A torch's height slide needs its moving member. Datum: rear face x = 0, guide rail's centre line y = 0, and z = 0 level with the middle of the fixed guide carriage when the slide stands at its zero, 2 below mid travel, in mm.

1. It moves 78 up and 74 down. The carriage is 42 long.
2. Rail on the rear face: M3 screws at z -82 to 78, every 40.
3. Motor block on the rear face, y 0 to 76, z 96 to 154: M5 threads at y 17 and 59, z 106 and 132. A motor plate lies across at z 154, with M4 at y 6 and 70.
4. Torch rail against the edge y -32: M5 at z -62 and 0.
5. A fixed inductive switch faces the rear at y -24, z 0. It must change state at both ends of travel.
6. A 6 mm stop pin stands at y 63, z -72.
7. Thrust 300 N, 15 behind the plate.
8. 12 a year.

Travel sets the length. With the plate fully up, the carriage's end lies at z -99, so plate and rail end there. The top meets the motor plate at z 154. That makes 253 mm, by 108 mm from the torch rail to the motor block's far side.

I mill it from 12.7 mm 6061 plate. Bending from the thrust is only 300 x (15 + 6.35) / 2,900 mm³ = 2.2 MPa, so the edge threads decide the thickness: M5 leaves 3.8 mm on each side.

One switch serves both ends. It sees metal all along the travel and drops out over an 11 mm hole near each end. Each hole's edge lies on the switch's line exactly at the end of the range. The motor block's screws are sunk from the front. The edge holes are drilled in a jig, and the plate is tumbled.

The part in CadQuery (millimetres):

```python
"""Slide plate, drawn where it stands in the machine: the brief's datum is at x -100, y -14, z 226 here, with the axes the same way."""

import math
import cadquery as cq

PITCH = {3: 0.5, 4: 0.7, 5: 0.8}
CLEARANCE = {5: 5.5}
COUNTERBORE = {5: 9.8}
T38 = 9.53
T12 = 12.7
TIGHT = 0.02
DOWEL = (6, 20)  # ISO 2338
DOWEL_FITS = (DOWEL[0] - TIGHT, DOWEL[0] + TIGHT)


def grid(xs, ys):
    return [(x, y) for x in xs for y in ys]


def about(middle, half):
    return (middle - half, middle + half)


def row(first, pitch, count):
    return [first + pitch * k for k in range(count)]


OVERRUN = 1
HEAD_Z, ARC_TRAVEL = (206, 246), (-74, 78)
HEAD_MID = sum(HEAD_Z) / 2
SLIDE_PLATE_X, SLIDE_PLATE_Y, SLIDE_PLATE_Z = (-100, -100 + T12), (-46, 62), (127, 380)
SLIDE_PLATE_MID = sum(SLIDE_PLATE_X) / 2
ARC_RAIL_Y, ARC_RAIL_HOLES, ARC_SENSOR_Y = -14, row(144, 40, 5), -38
LEAD_Y = 24
ARC_LIMIT_HOLE = 11  # its edge lies on the limit switch's axis at each end of the range
PLATE_PIN = (42 + 7, HEAD_Z[1] - 6 - DOWEL[0] - ARC_TRAVEL[1] - 2 * OVERRUN)


def tap_drill(d):
    return round(d - PITCH[d] + 0.01, 1)


def threads(body, d, points, length, grip):
    """Blind tapped holes: the thread, and the tap drill two pitches deeper."""
    depth = math.ceil(length - grip + 1.6 * PITCH[d])
    return (
        body.pushPoints(points).hole(d, depth)
        .pushPoints(points).hole(tap_drill(d), depth + 2 * PITCH[d])
    )


front = cq.Workplane("YZ", origin=(SLIDE_PLATE_X[1], 0, 0))
top = cq.Workplane("XY", origin=(0, 0, SLIDE_PLATE_Z[1]))
side = cq.Workplane("XZ", origin=(0, SLIDE_PLATE_Y[0], 0))

plate = (
    cq.Workplane("XY", origin=(SLIDE_PLATE_X[0], SLIDE_PLATE_Y[0], SLIDE_PLATE_Z[0]))
    .box(T12, SLIDE_PLATE_Y[1] - SLIDE_PLATE_Y[0], SLIDE_PLATE_Z[1] - SLIDE_PLATE_Z[0], centered=False)
    .copyWorkplane(front)
    # the limit switch drops out over these
    .pushPoints([(ARC_SENSOR_Y, HEAD_MID - stop - math.copysign(ARC_LIMIT_HOLE / 2, stop)) for stop in ARC_TRAVEL])
    .hole(ARC_LIMIT_HOLE)
    # dowel pin
    .pushPoints([PLATE_PIN])
    .hole(DOWEL_FITS[0])
    # motor block screws
    .pushPoints(grid(about(LEAD_Y, 21), (332, 358)))
    .cboreHole(CLEARANCE[5], COUNTERBORE[5], T12 - 7)
    # arc rail screws
    .pushPoints(grid([ARC_RAIL_Y], ARC_RAIL_HOLES))
    .hole(3)
)

# motor plate screws
plate = threads(plate.copyWorkplane(top), 4, grid([SLIDE_PLATE_MID], about(LEAD_Y, 32)), 16, T38)

# cross rail screws
plate = threads(plate.copyWorkplane(side), 5, grid([SLIDE_PLATE_MID], (164, 226)), 16, 7)

result = plate
```
